- Job: last gear of a robot's main gearbox; turns the output shaft without lost motion.
- Datum: the shaft flange's seat face; heights are along the axis.
- Shaft: 112.02 mm pilot, 12.5 mm high; eight M10 threads on a 136 mm circle.
- Pinion: module 2, 12 teeth, profile shift +0.4, centre distance 156 mm, teeth from −23.75 to +24 mm.
- Sprung wheel on top: 265.94 mm spigot, underside at +11.9, teeth from +17 mm. Four die springs, 10 mm in diameter and 19.7 mm long as fitted, alternate every 45° with four 8 mm shoulder screws on a 122 mm radius. The sprung wheel must wind 5.3 mm there. Its 8 mm drift hole lies on the same radius, 10° counter-clockwise from a screw as seen from above.
- Room: case wall at 149 mm radius; a bearing boss rises to −27 mm, and the pinion's bearing in it to −23.75 mm.
- Torque: 920 N m rated, 1,700 peak; backlash 0.1 mm.
- Runs in oil.
- 1,200 a year.

Peak torque puts 1,700/0.144 = 11.8 kN on the teeth. I give them a 40 mm face, from −23 to +17 mm, so the nominal load is 11,800/(40 × 2) = 148 MPa before the form factor. That calls for case-hardened 16MnCr5.

The 144 teeth have a shift of −0.4, which balances the pinion's and keeps the centre distance.

The blank is turned from a ring, then drilled, pocketed and hobbed. Recesses of 266 mm on both sides leave a rim 7.7 mm thick under the teeth and a web of 11.5 mm. The upper recess also centres the sprung wheel.

Each spring lies half in a pocket in the web, which keeps 6.6 mm below it. Slots 8.5 mm wide let the shoulder screws travel while the springs are wound. An 8 mm hole takes the drift that winds them. Eight 45 mm holes save weight. The bore is ground for the press fit on the pilot.

The model, in CadQuery:

```python
"""Output wheel. The shaft flange's seat face, the brief's datum, lies at z = 47."""

import math
import cadquery as cq

SPRUNG_MESH = 0.1
PRESSURE_ANGLE = 20
RIM_UNDER_ROOT = 0.2
EDGE = 0.5
CLEARANCE = {3: 3.4, 4: 4.5, 5: 5.5, 6: 6.6, 8: 9, 10: 11, 12: 13.5}
DIE_SPRING = (5, 10, 25, 6)  # bore, outside, width, grams
OUTPUT_TEETH = (2, 144, 24, 64, SPRUNG_MESH, -0.4)  # module, teeth, start, end, backlash, shift
SHAFT_FLANGE = (34, 47)
WHEEL_SCREWS = (136, 8)
WHEEL_WEB = 58.5
WHEEL_BORE = 112
WHEEL_RECESS = 266
WHEEL_HOLES = (210, 8, 45)
MAIN_SPLIT = (OUTPUT_TEETH, 122, 4, (SHAFT_FLANGE[1], WHEEL_WEB), 58.9)  # teeth, radius, count, web, parting
SPRING_POCKET, SPRING_SEAT, SCREW_SLOT, DRIFT_HOLE = 10.5, 5, 8.5, (8, 10)  # widths; the drift's hole: diameter, degrees from a screw


def polar(radius, angle):
    return radius * math.cos(math.radians(angle)), radius * math.sin(math.radians(angle))


def tooth_angle(module, teeth, radius, backlash, shift=0, pressure=PRESSURE_ANGLE):
    """Half the angle, in radians, that an involute tooth spans at a radius."""
    pitch, pressure = module * teeth / 2, math.radians(pressure)
    there = math.acos(min(1, pitch * math.cos(pressure) / radius))
    thickness = module * (math.pi / 2 + 2 * shift * math.tan(pressure)) - backlash / 2
    return thickness / (2 * pitch) + math.tan(pressure) - pressure - math.tan(there) + there


def root_radius(gear):
    module, teeth, *_, shift = gear
    return module * (teeth / 2 + shift - 1.25)


def toothed_rim(gear):
    """A rim of involute spur teeth, one of them on x."""
    module, teeth, start, end, backlash, shift = gear
    root = root_radius(gear)
    tip = root + 2.25 * module
    flank = [(r, math.degrees(tooth_angle(module, teeth, r, backlash, shift))) for r in (root, (root + tip) / 2, tip)]
    step, edges = 360 / teeth, []
    for k in range(teeth):
        up, down = ([cq.Vector(*polar(r, k * step + side * angle)) for r, angle in flank] for side in (-1, 1))
        onward = cq.Vector(*polar(root, (k + 1) * step - flank[0][1]))
        edges += [
            cq.Edge.makeThreePointArc(*up),
            cq.Edge.makeLine(up[-1], down[-1]),
            cq.Edge.makeThreePointArc(*reversed(down)),
            cq.Edge.makeLine(down[0], onward),
        ]
    inside = cq.Wire.makeCircle(root - RIM_UNDER_ROOT, cq.Vector(0, 0, 0), cq.Vector(0, 0, 1))
    rim = cq.Solid.extrudeLinear(cq.Wire.assembleEdges(edges), [inside], cq.Vector(0, 0, end - start))
    return cq.Workplane(obj=rim).translate((0, 0, start))


def wind_up(split):
    """One tooth, on the springs' circle."""
    (_, teeth, *_), radius, *_ = split
    return round(2 * math.pi * radius / teeth, 1)


def split_angles(split):
    """Springs and shoulder screws alternate between the lightening holes."""
    count = split[2]
    return [[(k + share) * 360 / count for k in range(count)] for share in (0.25, 0.75)]


def spring_pocket(split):
    """A slot for the spring, and one across each end, which leaves a flat seat."""
    _, radius, _, (_, top), parting = split
    floor = parting - SPRING_POCKET / 2
    end = (DIE_SPRING[2] - SPRING_SEAT) / 2
    return (
        cq.Workplane("XY", origin=(radius, wind_up(split) / 2, floor))
        .slot2D(2 * (end - 3) + SPRING_POCKET, SPRING_POCKET, 90)
        .extrude(top - floor)
        .pushPoints([(0, -end), (0, end)])
        .slot2D(SPRING_POCKET + SPRING_SEAT, SPRING_SEAT)
        .extrude(top - floor)
    )


def screw_slot(split):
    """It lets the sprung wheel run ahead until its springs are slack."""
    _, radius, _, (start, end), _ = split
    return (
        cq.Workplane("XY", origin=(radius, wind_up(split) / 2, start))
        .slot2D(wind_up(split) + 1 + SCREW_SLOT, SCREW_SLOT, 90)
        .extrude(end - start)
    )


DRIFT_AT = [polar(MAIN_SPLIT[1], split_angles(MAIN_SPLIT)[1][0] + DRIFT_HOLE[1])]

# The turned body, drawn up to the rim that carries its teeth
rim, recess, bore = root_radius(OUTPUT_TEETH) - RIM_UNDER_ROOT, WHEEL_RECESS / 2, WHEEL_BORE / 2
bottom, top = OUTPUT_TEETH[2:4]
seat = SHAFT_FLANGE[1]
wheel = (
    cq.Workplane("XZ")
    .polyline([
        (rim, bottom),
        (rim, top),
        (recess + EDGE, top),
        (recess, top - EDGE),
        (recess, WHEEL_WEB),
        (bore + EDGE, WHEEL_WEB),
        (bore, WHEEL_WEB - EDGE),
        (bore, seat + EDGE),
        (bore + EDGE, seat),
        (recess, seat),
        (recess, bottom + EDGE),
        (recess + EDGE, bottom),
    ])
    .close()
    .revolve(360, (0, 0), (0, 1))
)

# Holes through the web
wheel = (
    wheel.copyWorkplane(cq.Workplane("XY", origin=(0, 0, WHEEL_WEB)))
    .polarArray(WHEEL_SCREWS[0] / 2, 180 / WHEEL_SCREWS[1], 360, WHEEL_SCREWS[1])
    .hole(CLEARANCE[10])
    .polarArray(WHEEL_HOLES[0] / 2, 0, 360, WHEEL_HOLES[1])
    .hole(WHEEL_HOLES[2])
    .pushPoints(DRIFT_AT)
    .hole(DRIFT_HOLE[0])
)

# Spring pockets and screw slots
for tool, angles in zip((spring_pocket(MAIN_SPLIT), screw_slot(MAIN_SPLIT)), split_angles(MAIN_SPLIT)):
    for angle in angles:
        wheel = wheel.cut(tool.rotate((0, 0, 0), (0, 0, 1), angle))

result = wheel.union(toothed_rim(OUTPUT_TEETH))
```
